A crankset's spindle runs in two ball bearings, 30 x 42 x 7 mm. Outside each one sits a stiff ring that passes side load to the bearing and carries a rubber spray lip.

With z = 0 at the bearing's outer face and outboard positive: the inner race reaches out to 33 mm diameter, and beyond it are the seal and the fixed outer race, which the ring must not touch. The spindle is 29.99 mm, and the ring has to slide on by hand. At z = 2 it is pressed by a spindle collar 33 mm across on the left side, or by a wave washer, 30.4 to 33.2 mm, on the right.

The lip is moulded onto the ring's back and rim. It reaches 41.5 mm diameter, starts at z = 0.4 and needs 0.8 mm of thickness at its root. Loads are 5 to 40 N from the spring, and the rider's sideways pushes. It is wet and salty there. 40,000 a year.

Only the inner race turns with the spindle, so only it may be touched. A land 32.6 mm across bears at z = 0; outside it the face steps back 0.2 mm and clears the seal.

The ring is 2 mm thick, as the collar and washer require, and its bore of 30.1 mm slides over the spindle with about 0.05 mm a side. The full thickness runs out to 33 mm diameter, so side load goes straight through from collar to race.

Beyond that the back steps down 0.8 mm for the lip's root, then slopes to a thin edge at 38 mm diameter. Step and slope give the rubber a shoulder and a broad face to bond to, and the metal supports it to within 1.75 mm of its rim.

The shape is fully round, so I turn it from 7075 tube in one chucking, which keeps land and bore true to each other. Anodising protects it from salt.

The part in FreeCAD (millimetres):

```python
"""Bearing shield. Its land, at z = 0, bears on the inner race only."""

import FreeCAD as App
import Part
from FreeCAD import Vector

SHIELD_D, SHIELD_BORE, SHIELD_T, SHIELD_EDGE, LAND_H = 38, 30.1, 2, 0.6, 0.2
LIP_T = 0.8
COLLAR_D = 33


def turned(*section):
    """A section of (radius, z) points, revolved."""
    points = [Vector(r, 0, z) for r, z in section]
    face = Part.Face(Part.makePolygon(points + points[:1]))
    return face.revolve(Vector(0, 0, 0), Vector(0, 0, 1), 360)


SHIELD_BACK = [(SHIELD_D / 2, SHIELD_EDGE), (COLLAR_D / 2, SHIELD_T - LIP_T), (COLLAR_D / 2, SHIELD_T)]

land, bore = COLLAR_D / 2, SHIELD_BORE / 2

result = turned((bore, 0), (land - LAND_H, 0), (land, LAND_H), (SHIELD_D / 2, LAND_H), *SHIELD_BACK, (bore, SHIELD_T))
Part.show(result)
```
